- Insulates one end of a 24 V coil from the earthed steel pocket round it; one lies at each end.
- Datum: the clutch axis.
- Coil with its side insulation: 56.5 mm inside, 72.9 mm outside.
- Pocket: 56 to 74 mm diameter. It is 1.75 mm deeper than the coil, for both end pieces and a cover of resin.
- Two leads leave the rear end, one at radius 30 mm and one opposite at radius 35 mm. Each goes into a 3 mm hole in the pocket's floor.
- The coil is potted in epoxy and may reach 100 °C.
- 3,000 a year, two for each clutch.

The pocket leaves 1.75 mm of height for two washers and the resin, so I use insulating card 0.5 mm thick, which leaves 0.75 mm. The ring is 56.5 mm inside and 72.9 mm outside. It covers the coil and its side insulation, and still drops into the pocket.

Each lead gets a notch 3 mm wide, as wide as the hole below it. One opens to the inner edge and the other to the outer edge, so the leads slip in sideways and need no threading through. The same washer serves at both ends, where the notches also let resin in. With 3,000 a year of one flat outline, a steel-rule die cuts each in a single stroke.

The model, in CadQuery:

```python
"""Coil washer."""

import cadquery as cq

LEAD_HOLE, LIVE_HOLE_X, EARTH_HOLE_X = 3, 30, -35  # straight under the winding's first and last turn
WIRE_D = 0.4
LAYERS = 18
COIL_ID = 57.5
PAPER_T = 0.5
COIL_OD = COIL_ID + 2 * LAYERS * WIRE_D
PACK_ID, PACK_OD = COIL_ID - 2 * PAPER_T, COIL_OD + 2 * PAPER_T  # the wrapped coil
WASHER_NOTCHES = [(PACK_ID / 2, LIVE_HOLE_X), (-PACK_OD / 2, EARTH_HOLE_X)]  # from the washer's edge to each lead


washer = cq.Workplane("XY").circle(PACK_OD / 2).circle(PACK_ID / 2).extrude(PAPER_T)
for edge, lead in WASHER_NOTCHES:
    notch = (
        cq.Workplane("XY")
        .center(edge, 0)
        .slot2D(2 * abs(lead - edge) + LEAD_HOLE, LEAD_HOLE)
        .extrude(PAPER_T)
    )
    washer = washer.cut(notch)

result = washer
```
